A spring balancer on a robot's turning frame swings between two supports; this part is the outer one, and it must come off to let the balancer in. It sits on the milled end of a cast-iron beam, about 194 by 46 mm. From the beam's centre, four M16 threads lie at 19 and 57 mm to either side, and the rest of the end may be drilled. The balancer's 40 mm pivot pin lies 117 mm to the rear and 253 mm up. Its 84 mm flange rests on the outside face and has four M8 clearance holes on a 64 mm circle. This side bears up to 17.5 kN, pulling forward and 20 degrees upward. A 12 mm plate shares the M16 screws on the outside. It carries a fork pocket, its middle 172 mm ahead of the beam's centre, which lifts about half of the robot's 900 kg. Yearly need: 800.

The pull runs parallel to the support's faces, so a flat plate is enough: 25 mm S235, laser-cut. Its outline runs from a round of 62 mm radius about the pin down to the full length of the beam. Just above the beam it is about 213 mm wide and sees some 4.4 kN m, or 23 MPa.

About the beam's centre the pull makes 4.9 kN m. Friction under the screws should not carry that, so two 20 mm dowels, 168 mm apart, take it: at most about 33 kN each, or 105 MPa in shear. Their holes are reamed together with the frame, and the two then stay a pair. The M16 screws pass 17.5 mm holes and only clamp. In lifting, the outer plate hangs on their friction: 4.4 kN at 172 mm puts about 7 kN on the foremost screw, and a class 12.9 screw tightened to 100 kN holds 10 kN at a friction of 0.1.

The 40 mm bore is machined after cutting, because a laser edge is no seat for a pin. Four M8 threads round it hold the pin's flange. The plate is deburred and painted; the bore, the dowel holes, the threads and the clamped faces stay bare.

The model, in OpenSCAD:

```openscad
// Trunnion cheek.
//
// x runs forward from the axis on which the frame turns, and y up from the robot's foot: the beam's centre is at (-72, 311).
// The face at z = 0 lies on the beam, and that at z = 25 is the outside.

$fn = 192;
eps = 0.01;

LEAD_IN = 0.5;
CLEAR_M16 = 17.5;

function polar(radius, angle, centre = [0, 0]) = centre + radius * [cos(angle), sin(angle)];

function ring(pcd, count, centre = [0, 0], start = 0) =
    [for (k = [0 : count - 1]) polar(pcd / 2, start + 360 * k / count, centre)];

PIVOT_BEARING = [40, 62, 22];
TRUNNION_AT = [-189, 564];
BEAM_X = -72;
BEAM_Z = 311;
BEAM_SCREWS = [for (u = [-57, -19, 19, 57]) [BEAM_X + u, BEAM_Z]];
BEAM_DOWELS = ring(168, 2, [BEAM_X, BEAM_Z]);  // they take the balancer's pull off the screws
CHEEK_T = 25;
PIN_PCD = 64;

module through(thickness, points, d) {
    for (point = points)
        translate([point[0], point[1], -eps])
            cylinder(d = d, h = thickness + 2 * eps);
}

// A bore that fits has a lead-in.
module bore(thickness, at, d) {
    through(thickness, [at], d);
    translate([at[0], at[1], thickness - LEAD_IN])
        cylinder(r1 = d / 2, r2 = d / 2 + LEAD_IN + eps, h = LEAD_IN + eps);
}

module outline() {
    hull() {
        for (point = BEAM_DOWELS)
            translate(point) circle(r = 24);
        translate(TRUNNION_AT) circle(r = 62);
    }
}

difference() {
    linear_extrude(height = CHEEK_T) outline();

    // trunnion bore
    bore(CHEEK_T, TRUNNION_AT, PIVOT_BEARING[0]);

    // clamping
    through(CHEEK_T, [[-150, 470], [-90, 370]], 9);
    // beam
    through(CHEEK_T, BEAM_SCREWS, CLEAR_M16);
    // dowels
    through(CHEEK_T, BEAM_DOWELS, 20);
    // pin
    through(CHEEK_T, ring(PIN_PCD, 4, TRUNNION_AT, 45), 8);
}
```
